The handle of a mini drill press ends in a straight, round 2 mm steel wire with a 0.4 mm chamfer, and this piece gives a pupil's finger something to press on. The load is 12 N across the wire. It must go on by hand and stay on without glue or screws. Taking the wire's end as datum, at full feed that end is 9 mm above the table and points down at 56 degrees; the load can spring it 3.5 mm lower, and the piece must still clear the table. Classrooms are dry. We need 5,000 a year.

Pushing on by hand and staying on asks for a plastic that stretches without cracking, so I mould it in HDPE. It is 20 mm long and 5.2 mm square, with 0.5 mm corners and 0.6 degrees of draft.

A bore that is tight all the way would be hard to start. Here the wire first slips through 10 mm of guide, which narrows from about 2.3 to 2.05 mm, and is then pushed into a straight 6 mm land of 1.9 mm. The 0.1 mm of squeeze stretches the land by about 5 %, which HDPE bears. The bore runs right through, so a core pin from each end can form it, and the two meet in the land.

With the wire's end at the end of the land, 4 mm of grip lies beyond it. At 56 degrees that reaches 3.3 mm lower, and a corner up to 1.8 mm more, so about 4 mm remains above the table, but only 0.4 mm with the wire sprung down. Nothing in the bore stops the wire, so its end must be pushed at least to the end of the land: half a millimetre short, and the grip can touch the table.

The part in CadQuery (millimetres):

```python
"""Grip. The wire slips through the drafted first half of its bore, and is pushed tight into the straight land beyond.
z = 0 is the mouth where the wire goes in; the wire's end comes to z = 16."""

from math import radians, tan
import cadquery as cq

EDGE = 0.3  # lead-ins and broken edges
DRAFT = 0.6
LEAN = tan(radians(DRAFT))
GRIP_W = 5.2
GRIP_L = 20
GRIP_BORE, GRIP_GUIDE, GRIP_GUIDE_L, GRIP_LAND = 1.9, 2.05, 10, 6

mouth = GRIP_GUIDE / 2 + GRIP_GUIDE_L * LEAN
bore = (
    cq.Workplane("XZ")
    .polyline([
        (0, 0), (mouth + EDGE, 0), (mouth, EDGE), (GRIP_GUIDE / 2, GRIP_GUIDE_L - EDGE), (GRIP_BORE / 2, GRIP_GUIDE_L),
        (GRIP_BORE / 2, GRIP_GUIDE_L + GRIP_LAND), (GRIP_GUIDE / 2, GRIP_L), (0, GRIP_L),
    ])
    .close()
    .revolve(360, (0, 0, 0), (0, 1, 0))
)
grip = (
    cq.Workplane("XY")
    .placeSketch(cq.Sketch().rect(GRIP_W, GRIP_W).vertices().fillet(0.5))
    .extrude(GRIP_L, taper=DRAFT)
    .cut(bore)
)

result = grip
```
